A rubber air hose, 14 mm outside, lies on workshop floors and is pulled about by its hand valve. Two guards on each hose, 16,000 a year in all, must keep it from kinking and scuffing where it bends most, one of them just behind a 16 mm crimped ferrule. The guard has to bend with the hose and stay where it is put without any fixing to the ferrule. Floors are wet and oily. The guards can be slipped on before the hose ends are crimped.

A coil of round spring wire bends with the hose and keeps it from folding. I use 1.6 mm wire, wound on a coiling machine and coated with copper. The copper keeps rust off only while it is whole: where the floor scuffs it through, the wet steel rusts faster than it would bare. Before the guard is made, the wire must be changed to zinc-coated spring wire, 1.6 mm over the zinc.

The coil is 13.8 mm inside, 0.2 mm less than the hose, so it grips without a clamp. That is why it goes on before the ends are crimped.

The stiffness changes along its length. Twelve coils at 2 mm pitch make a nearly closed, stiff sleeve for the ferrule's end, where the bend would otherwise concentrate. Fourteen coils at 7.5 mm pitch then let the hose curve more freely. Together they cover 129 mm. At 17 mm outside, the wire meets the floor before the rubber does.

The model, in FreeCAD:

```python
"""Hose guard."""

import FreeCAD as App
import Part
from FreeCAD import Vector

BACK = Vector(0, 1, 0)
GUARD_WIRE, GUARD_R, GUARD_CLOSE, GUARD_OPEN = 1.6, 7.7, (12, 2), (14, 7.5)  # coils, pitch; it grips the hose

pitches = [pitch for coils, pitch in (GUARD_CLOSE, GUARD_OPEN) for _ in range(coils)]
path = Part.Wire(
    [
        edge
        for k, pitch in enumerate(pitches)
        for edge in Part.makeHelix(pitch, pitch, GUARD_R).translated(Vector(0, 0, sum(pitches[:k]))).Edges
    ]
)
profile = Part.Wire(Part.makeCircle(GUARD_WIRE / 2, Vector(GUARD_R, 0, 0), BACK))
guard = path.makePipeShell([profile], True, True)  # solid, Frenet

result = guard
Part.show(result)
```
